Behind a robot's base we need a housing that joins the base's rear face to a plate carrying sockets and circuit boards. Leads loop up to 70 mm from that plate.

Both faces are about 300 x 170 mm with 14 mm corners; each gets a 1 mm gasket. Take the centre of the base's face as datum, y across, z up. Eight M6 screws run from the plate through to the base at (±139, ±50) and (±70, ±76), with their heads sealed outside.

A sheet lid shelters the sockets. It needs four M4 threads on top at y = ±124, 14 and 66 mm behind the base's face, and no water may enter through them. One M5 earth screw sits inside at (104, 67), reached from the plate's side, on bare metal. The site is washed down, IP67. Volume: 1,500 a year.

This is an open frame with ribs, needed 1,500 times a year, so it is die cast in A380. It is 80 mm deep, which clears the 70 mm loops of the leads. The walls are 4 mm thick; only between the earth screw's ear and the plate does the roof thin, to 3.2 mm at the edge, because the die reaches in there to form the ear's face. Inside and outside both taper 0.7° towards the plate, so the core leaves on the base's side and the wall stays even.

The long screws pass inside the wall, each between two ribs that stand 9 mm apart at the base's side and 7 mm at the plate's. They need no cored holes 80 mm deep, and the wall outside them presses an unbroken line on each gasket.

Two ribs under the roof, 7 mm wide, give 11 mm of metal with the wall. The lid's M4 threads end blind in them, so no water gets in. The earth screw has an ear 8 mm thick, whose face is kept free of the black paint. Only these five threads are machined.

The part in CadQuery (millimetres):

```python
"""Connector box. The origin is on the floor under the robot's first axis, with x forward, y left and z up.
The centre of the base's face, the brief's datum, is at (-300, 0, 93); the gaskets are left out."""

import math
import cadquery as cq

DRILL_POINT = 140
TAP_RUN_OUT = 2.5


def both_sides(points):
    return [(u, side * v) for u, v in points for side in (1, -1)]


DRUM_BOTTOM = 8
BOX_JOINT = -300
BOX_END = -380
BOX_WIDE = 300
BOX_TOP = 178
BOX_MID, BOX_HIGH = (BOX_TOP + DRUM_BOTTOM) / 2, BOX_TOP - DRUM_BOTTOM
BOX_LONG = BOX_JOINT - BOX_END
BOX_BOLTS = both_sides([(-139, 50), (139, 50), (-70, 76), (70, 76)])  # from the middle of the box
BOX_WALL, DIE_DRAFT, SHUT_OFF = 4, 0.7, 3.5
EARTH_LEVEL, EARTH_Y, EARTH_Z = BOX_END + 26, 104, 160
EARTH_D, EARTH_DEPTH, BOX_EAR_WIDE = 5, 8, 16  # in an ear whose face is kept free of paint
LID_RIB = (7, 14)
LID_TAPS = both_sides([(-14, 124), (-66, 124)])
LID_TAP_D, LID_TAP_PITCH, LID_TAP_DEPTH = 4, 0.7, 6.5


def die_plane(x, y, z):
    """A workplane that looks along the die's draw, towards -x, with its own y upwards."""
    return cq.Workplane(cq.Plane(origin=(x, y, z), xDir=(0, -1, 0), normal=(-1, 0, 0)))


def rounded_box(wide, high, radius):
    return cq.Sketch().rect(wide, high).vertices().fillet(radius).reset()


def box_outline(inset=0):
    return rounded_box(BOX_WIDE - 2 * inset, BOX_HIGH - 2 * inset, 14 - inset / 2)


def box_opening():
    """The inside of the connector box; each screw lies between two ribs."""
    side_ribs = [(y + math.copysign(3, y), z + s) for y, z in BOX_BOLTS if abs(y) > 100 for s in (5.7, -5.7)]
    upright_ribs = [(y + s, z + math.copysign(3, z)) for y, z in BOX_BOLTS if abs(y) < 100 for s in (5.7, -5.7)]
    lid_ribs = [(y, BOX_HIGH / 2 - BOX_WALL) for _, y in LID_TAPS[:2]]
    return (
        box_outline(BOX_WALL)
        .push(side_ribs)
        .face(rounded_box(14, 2.4, 1), mode="s")
        .reset()
        .push(upright_ribs)
        .face(rounded_box(2.4, 14, 1), mode="s")
        .reset()
        .push(lid_ribs)
        .face(rounded_box(*LID_RIB, 2), mode="s")
        .reset()
    )


# The earth screw's ear, and behind it the steel of the die that forms its face.
ear_start = EARTH_LEVEL + EARTH_DEPTH
ear = (
    die_plane(ear_start, EARTH_Y, EARTH_Z + BOX_EAR_WIDE / 2)
    .placeSketch(rounded_box(BOX_EAR_WIDE, 2 * BOX_EAR_WIDE, 6))
    .extrude(ear_start - BOX_END, taper=-SHUT_OFF)
)

# What the die's core leaves free.
room = (
    die_plane(BOX_JOINT, 0, BOX_MID)
    .placeSketch(box_opening())
    .extrude(BOX_LONG, taper=DIE_DRAFT)
    .cut(ear)
)

high = 2 * BOX_EAR_WIDE
under_wall = (
    die_plane(EARTH_LEVEL, EARTH_Y, BOX_TOP - BOX_WALL - 0.5 - high / 2)
    .placeSketch(rounded_box(high, high, 1))
    .extrude(EARTH_LEVEL - BOX_END, taper=-DIE_DRAFT)
)

casting = (
    die_plane(BOX_JOINT, 0, BOX_MID)
    .placeSketch(box_outline())
    .extrude(BOX_LONG, taper=DIE_DRAFT)
    .cut(room)
    .cut(ear.intersect(under_wall))
)

# earth screw
earth_tap = (
    cq.Workplane("YZ", origin=(EARTH_LEVEL, EARTH_Y, EARTH_Z))
    .circle(EARTH_D / 2)
    .extrude(EARTH_DEPTH)
)

# lid screws, square to the drafted roof
r = LID_TAP_D / 2
core = r - LID_TAP_PITCH / 2
floor = LID_TAP_DEPTH + TAP_RUN_OUT * LID_TAP_PITCH
tip = floor + core / math.tan(math.radians(DRILL_POINT / 2))
lid_tap = (
    cq.Workplane("XZ")
    .polyline([(0, 1), (r, 1), (r, -LID_TAP_DEPTH), (core, -LID_TAP_DEPTH), (core, -floor), (0, -tip)])
    .close()
    .revolve(360, (0, 0, 0), (0, 1, 0))
    .val()
)
draft = math.radians(DIE_DRAFT)
box_roof = cq.Plane(
    origin=(BOX_JOINT, 0, BOX_TOP),
    xDir=(math.cos(draft), 0, math.sin(draft)),
    normal=(-math.sin(draft), 0, math.cos(draft)),
)
lid_taps = cq.Workplane(box_roof).pushPoints(LID_TAPS).eachpoint(lambda loc: lid_tap.moved(loc), True)

result = casting.cut(earth_tap).cut(lid_taps)
```
